In locking pliers this strut carries 1.4 kN from the moving handle to the flat tip of an adjusting screw. Taking its pivot in the handle as datum (x rearward, y toward the other handle), it turns on a 4 mm rivet between cheeks 4.86 mm apart, and its far end is centred at (46.5, 17.9), where the 4.5 mm tip stands square to x at 49.8 and a barrel with a 3.78 mm inside radius takes the side thrust; the barrel has a 5 mm slot along its underside, through which the link passes but its end must not escape. When locked it must rest on a lever's nose, 4.8 mm wide, at y = −2.7 between x = 17 and 27, and after folding 67 degrees it must stop against the handle's floor, about 7.5 mm below the pivot; 200,000 a year.

A flat strut in compression can be blanked from plate. I use 4.76 mm C45, hardened and nickel plated, which leaves 0.1 mm of play between the cheeks.

The far end is a round heel of 3.3 mm radius that rolls on the screw's tip without a pin. Its edges are coined to a 3.78 mm sphere and slide on the barrel's inside. A 3 mm pip, half-sheared 1 mm out of one side, makes the heel 5.76 mm thick, so it can't pass the 5 mm slot, while the plain shank can.

Near the pivot a crowned hump reaches y = −2.66 and lands on the lever's nose. Its 30 mm radius lets the contact travel smoothly as the lever lifts it. At the front a toe meets the handle's floor and ends the opening; its edges are bevelled by 30 degrees to clear the rounded corners of the channel.

The shank is at least about 5.3 mm wide: 1,400 / (4.76 × 5.3) = 55 MPa.

The part in CadQuery (millimetres):

```python
"""Toggle link."""

from math import cos, radians, sin, tan
import cadquery as cq

TOGGLE_PIVOT = cq.Vector(16.5, -12.5)
SCREW_Y = 5.4
FOOT = cq.Vector(63, SCREW_Y)  # centre of the link's round heel, which puts the toggle pivot 0.5 past centre
NOSE_Y = -15.2  # where the link's hump lands on the lever's nose
PLATE = 4.76
RIVET_PLAY = 0.1
PIVOT_RIVET = (4, 3.5, 6, 1.4)
HOLE = PIVOT_RIVET[0] + RIVET_PLAY
SHEET = 1.52
BARREL = 5.3
HEEL, HEEL_R, HEEL_BALL = FOOT - TOGGLE_PIVOT, 3.3, BARREL - SHEET  # the screw pushes the heel, whose coined edges slide on the barrel's back
HEEL_ARC = (-115, 137)  # from shank to shank
PIP_D, PIP_H = 3, 1  # half sheared out of the heel; it keeps the link behind the lips
TOE_ANGLE, TOE_FROM, TOE_BEVEL = 220, 5.6, 30  # the toe ends the opening on the moving handle's floor; its coined bevels clear the corners
HUMP = NOSE_Y - TOGGLE_PIVOT.y + 0.04  # room for plating and the nose's burr
HUMP_R = 30  # the lever meets this crown with a short arm at first, and with a long one at last
LINK = [(-3.5, 3.1, 4), (-9.8, -1.2, 2), (0.5, -5.8, 6), (10, HUMP + 2.1, 6), (20.2, HUMP, HUMP_R), (25.3, HUMP, 1.4), (25.4, 4.8, 7),
        (40, 13, 10), *[(HEEL.x + HEEL_R * cos(radians(angle)), HEEL.y + HEEL_R * sin(radians(angle)), 0) for angle in HEEL_ARC],
        (20.3, 13.3, 2), (17.2, 8.3, 3.2), (13.2, 10.4, 1)]


def rounded_plate(corners):
    """A plate with rounded corners, centred on XY."""
    plate = cq.Workplane("XY").polyline([c[:2] for c in corners]).close().extrude(PLATE / 2, both=True)
    for x, y, radius in corners:
        if radius:
            plate = plate.edges(cq.selectors.NearestToPointSelector((x, y, 0))).fillet(radius)
    return plate


def coined_link():
    """The link before its eye is drilled."""
    toe = cq.Vector(cos(radians(TOE_ANGLE)), sin(radians(TOE_ANGLE)), 0)
    heel = cq.Workplane("XY", origin=(HEEL.x, HEEL.y, 0)).sphere(HEEL_BALL).intersect(
        cq.Workplane("XY", origin=(HEEL.x, HEEL.y, 0)).circle(HEEL_R).extrude(PLATE / 2, both=True)
    )
    link = heel.union(rounded_plate(LINK))
    for face in (1, -1):
        bevel = cq.Plane(
            origin=toe * TOE_FROM + cq.Vector(0, 0, face * PLATE / 2),
            xDir=cq.Vector(-toe.y, toe.x, 0),
            normal=toe * tan(radians(TOE_BEVEL)) + cq.Vector(0, 0, face),
        )
        link = link.cut(cq.Workplane(bevel).rect(40, 40).extrude(10))
    pip = cq.Workplane("XY", origin=(HEEL.x, HEEL.y, PLATE / 2)).circle(PIP_D / 2).extrude(PIP_H)
    return link.union(pip).cut(pip.translate((0, 0, -PLATE)))


link = coined_link().cut(cq.Workplane("XY").circle(HOLE / 2).extrude(PLATE, both=True))

result = link
```
